Two of these pins hold the connecting rod in a toy's lifting drive, one at the crank and one at the lever. Both crank and lever are 4 mm thick, of acetal, with a 2.47 mm hole. Behind the crank the gearbox's bearing boss stands 0.2 mm off round the shaft, and the gearbox's wall 1.7 mm off where the pin passes; nothing may stick out there.

The rod is also 4 mm thick and lies against their outer faces with 0.2 mm of play on each side. At the lever it has a 3.1 mm bore. At the crank it has a 3.2 mm slot with a narrow neck that snaps over a 3 mm pin; when a child forces the toy, the pin leaves its seat and runs along the slot. The rod must stay on all the while. It pulls with 9 N in running and up to 41 N before it lets go. We use 400,000 a year, and they are pressed in by hand.

One stepped steel pin serves both ends. The rod turns on a 3 mm journal, 4.4 mm long: the rod's 4 mm plus 0.2 mm of play on each side.

Below it the pin steps down to 2.5 mm. The step is a shoulder that stops on the face of crank or lever, so a hand press can't push it too far and pinch the rod. The knurled end is 3.9 mm long and stays 0.1 mm inside the 4 mm hole.

The head is 5.2 mm across and 1 mm high. It overlaps the 3.2 mm slot by 1 mm on each side and keeps the rod on when the pin runs along it.

At 41 N the rod pulls 2.2 mm from the shoulder. That gives 41 × 2.2 / 1.53 = 59 MPa in the 2.5 mm end, well within cold-formed steel. Heading forms head and step from wire with hardly any waste.

The part in CadQuery (millimetres):

```python
"""Rod pin."""

import cadquery as cq

PIN = 2
PIN_HEAD, PIN_POINT, LEAD_IN = (3.2, 0.7), (0.5, 0.8), 0.3  # across and high; radius of the tip and length
STOUT_PIN = 3
END_PLAY = 0.2
LEVER_Y, ROD_THICKNESS = (16.1, 20.1), 4  # crank and lever arm lie in one plane, and the rod outside them
ROD_PIN_TIP = 2.5
ROD_PIN_HEAD = (5.2, 1)
CRANK_FACE = LEVER_Y[1] - LEVER_Y[0]


def pin_section(length, head=PIN_HEAD):
    """A pointed pin in (radius, z), with the underside of its head at z = 0."""
    r, high = head[0] / 2, head[1]
    return [(0, -high), (r - 0.2, -high), (r, 0.2 - high), (r, 0), (PIN / 2, 0), (PIN / 2, length - PIN_POINT[1]), (PIN_POINT[0], length), (0, length)]


ROD_JOURNAL, ROD_PIN_GRIP = ROD_THICKNESS + 2 * END_PLAY, CRANK_FACE - 0.1
ROD_PIN_SECTION = [*pin_section(0, ROD_PIN_HEAD)[:4], (STOUT_PIN / 2, 0), (STOUT_PIN / 2, ROD_JOURNAL), (ROD_PIN_TIP / 2, ROD_JOURNAL),
                   (ROD_PIN_TIP / 2, ROD_JOURNAL + ROD_PIN_GRIP - LEAD_IN), (ROD_PIN_TIP / 2 - LEAD_IN, ROD_JOURNAL + ROD_PIN_GRIP),
                   (0, ROD_JOURNAL + ROD_PIN_GRIP)]

result = cq.Workplane("XZ").polyline(ROD_PIN_SECTION).close().revolve(360, (0, 0, 0), (0, 1, 0))
```
